At the rear of a vacuum furnace a cooling fan and its motor draw out as one unit. The flange they bolt to is your part. Its rear face is the datum.

It sits in 760 mm holes in two domed heads, the outer of P355 and the inner of stainless steel 304, with cooling water between them. At the hole the outer head lies 18 to 25 mm ahead of the datum, the inner one 46 to 57.

The fan wheel, 560 mm across, must pass through. The motor's plate centres on a spigot 593.7 mm in diameter and 5 long, and seals on an O-ring of 8 mm cord, 610 inside. Twelve M16 bolts on a 710 mm circle, the first at 15°, hold plate and motor housing and reach 20 mm into you. Four M12 screws at 0°, 90°, 180° and 270° on that circle reach 18 mm.

Gas at 1.2 bar pushes rearward with 36 kN; otherwise there is vacuum inside. Yearly need: 20.

The flange has to close the water space as well as hold the fan. At 60 mm thick it reaches 3 mm past the inner head, so both heads can be welded to its rim.

The 594 mm bore gives the wheel 17 mm of room all round and centres the plate's spigot with 0.3 mm of play. A 1 mm chamfer leads the spigot in. The O-ring's groove is 6 mm deep and squeezes the 8 mm cord by a quarter.

All sixteen bolt holes lie outside the seal, so a through hole would leak into the vacuum. They are blind: 26 mm of thread, drilled no deeper than 32, which leaves 28 mm of solid steel. Each M16 bolt takes 36 / 12 = 3 kN from the gas.

P355 welds to the heads, to the stainless one with 309L filler, and bears the pressure. The blank is flame-cut, then rough-turned with 3 mm to spare on the rear face and in the bore. Both are finished, the groove cut and the holes drilled and tapped after welding, which could otherwise warp the sealing face, use up the spigot's 0.3 mm of play and pull the holes' pattern out of place.

CAD program (CadQuery, mm):

```python
"""Neck flange."""

import cadquery as cq

GROOVE_DEPTH, GROOVE_WIDTH = 0.75, 1.3  # O-ring grooves, in cord diameters
COARSE = {12: 1.75, 16: 2}
RIM, TUBE, WALL, CIRCLE, COUNT, BOLT, CORD = 760, 610, 8, 710, 12, 16, 8  # the fan motor's housing
NECK_THICK = 60
NECK_THREAD = 26
PLATE_SCREW = 12


def tap_drill(d):
    return round(d - COARSE[d] + 0.01, 1)


def drill_depth(d, depth):
    return depth + 3 * COARSE[d]


def blind_thread(d, depth, count, start):
    """Cutter for tapped holes on the bolt circle, down from z = 0."""
    places = cq.Workplane("XY").polarArray(CIRCLE / 2, start, 360, count)
    thread = places.circle(d / 2).extrude(-depth)
    drill = places.circle(tap_drill(d) / 2).extrude(-drill_depth(d, depth))
    return thread.union(drill)


def make_neck_flange():
    """A pad welded into both rear dishes; the fan wheel passes its bore."""
    inside = TUBE - 2 * WALL
    part = (
        cq.Workplane("XY")
        .circle(RIM / 2)
        .circle(inside / 2)
        .extrude(-NECK_THICK)
        .faces(">Z")
        .edges(cq.selectors.RadiusNthSelector(0))
        .chamfer(1)
    )

    # the O-ring lies on the groove's inner wall
    groove_radius = inside / 2 + CORD
    groove = (
        cq.Workplane("XY")
        .circle(groove_radius + GROOVE_WIDTH * CORD)
        .circle(groove_radius)
        .extrude(-GROOVE_DEPTH * CORD)
    )

    return (
        part.cut(groove)
        .cut(blind_thread(BOLT, NECK_THREAD, COUNT, 180 / COUNT))
        .cut(blind_thread(PLATE_SCREW, NECK_THREAD, 4, 0))
    )


result = make_neck_flange()
```
